The head of a wooden robot tips back by up to 48 degrees. Its rear panel is also its hinge.

Datum: x from the middle, z from the table, head shut.

- Hinge axis at z = 78.5, in the panel's mid-plane. The body's walls, x = ±26.5 to ±29, have ears of 5 mm radius there with 4.4 mm holes.
- The body's rear panel ends just below, at z = 74.8.
- Head sides: inner faces at x = ±26.5, slots 8.5 × 2.7 at z = 92 and 106.7, holes for 2.3 mm screws at 99.3.
- Head top: underside at z = 116, slots 8.5 × 2.7 at x = ±14.
- A finger on the robot's tray loads each hinge point with 29 N, mostly square to the panel.
- No separate hinge parts, for cost.
- Yearly need: 30,000.

With no hinge parts allowed, two tabs of the panel itself turn in the ears. The panel is 2.5 mm plywood, laser cut, and each tab is 3 mm high, or 3.9 mm over its corners in a 4.4 mm hole. Under 29 N, acting 1.55 mm out, the tab sees 29 × 1.55 / 3.1 = 14 MPa. Basswood breaks at about 60 MPa along its grain, so the tab holds if the face grain runs along it. With the face grain upright, only the core ply would bear. At a third of the thickness it would see nine times the stress, about 130 MPa, and the tab would snap. The model doesn't show the grain, so the cutting drawing must call for face grain along x.

Between the ears the panel narrows to 52.4 mm, which gives 0.3 mm of end play at each side. It widens to 53 mm at z = 84.1, just 0.6 mm above the ears. Its lower edge is at z = 75.6. When the head tips, the edge's corner swings on a 3.2 mm radius and still clears the body's panel by 0.5 mm.

Six sprung tabs join the head's sides and top. A 4 mm deep notch in each side edge takes a screw.

The model, in CadQuery:

```python
"""Head back, drawn flat: Y is the brief's z, and Z runs forward from the panel's rear face."""

import cadquery as cq

PLY = 2.5  # basswood craft plywood
TAB = 8.5
SLIT_ROOT, FINGER = 2.3, 2.4  # relief slits leave a springy finger at each side of a tab
SLIT = 0.4  # two passes of the beam wide
PILOT = 1.8
SCREW_SLOT = 4  # depth of the notch in a panel's edge that a screw bites into
LEAD_IN = 0.3
CROWN_Z = 116
IN_X, IN_Y = 26.5, 29
OUT_X = IN_X + PLY
WALL_Y = IN_Y + PLY / 2
NAPE_TAB_Z, NAPE_SCREW_Z, NAPE_BOTTOM = (92, 106.7), 99.3, 75.6
TOP_TAB_X = 14
NECK = (WALL_Y, 78.5)
EAR_R = 5
EAR_GAP = 0.6
PIVOT_W = 3
NAPE_GAP = 0.3  # end play of the head between the ears


def edge(x, y, facing):
    """A place on a panel's edge, with its Y pointing out of the panel."""
    angle = {"up": 0, "left": 90, "down": 180, "right": -90}[facing]
    return cq.Location(cq.Vector(x, y, 0), cq.Vector(0, 0, 1), angle)


def tab(width):
    """A tab with lead-in corners."""
    half = width / 2
    points = [(-half, 0), (half, 0), (half, PLY - LEAD_IN), (half - LEAD_IN, PLY), (LEAD_IN - half, PLY), (-half, PLY - LEAD_IN)]
    return cq.Workplane("XY").polyline(points).close().extrude(PLY)


def tab_slits(width):
    """Two L-shaped slits that let a tab's sides give as it enters its slot."""
    x, y = width / 2 - FINGER, -SLIT_ROOT
    end = x + FINGER + SLIT
    return (
        cq.Workplane("XY")
        .polyline([(x, y), (end, y), (end, y + SLIT), (x + SLIT, y + SLIT), (x + SLIT, PLY), (x, PLY)])
        .close()
        .extrude(PLY)
        .mirror("YZ", union=True)
    )


def screw_notch():
    return cq.Workplane("XY").center(0, -SCREW_SLOT / 2).rect(PILOT, SCREW_SLOT).extrude(PLY)


def both_sides(*heights):
    return [edge(x, z, facing) for z in heights for x, facing in ((IN_X, "right"), (-IN_X, "left"))]


shoulder_z = NECK[1] + EAR_R + EAR_GAP
on_edge = (True, False, False)
part = (
    cq.Workplane("XY", origin=(0, shoulder_z, 0))
    .box(2 * IN_X, CROWN_Z - shoulder_z, PLY, centered=on_edge)
    .union(
        cq.Workplane("XY", origin=(0, NAPE_BOTTOM, 0))
        .box(2 * (IN_X - NAPE_GAP), shoulder_z - NAPE_BOTTOM, PLY, centered=on_edge)
    )
    # the two ends are the head's pivots
    .union(cq.Workplane("XY", origin=(0, NECK[1], 0)).rect(2 * OUT_X, PIVOT_W).extrude(PLY))
)

for place in both_sides(*NAPE_TAB_Z) + [edge(TOP_TAB_X, CROWN_Z, "up"), edge(-TOP_TAB_X, CROWN_Z, "up")]:
    part = part.union(cq.Workplane(obj=tab(TAB).val().moved(place)))
    part = part.cut(cq.Workplane(obj=tab_slits(TAB).val().moved(place)))
for place in both_sides(NAPE_SCREW_Z):
    part = part.cut(cq.Workplane(obj=screw_notch().val().moved(place)))

result = part
```
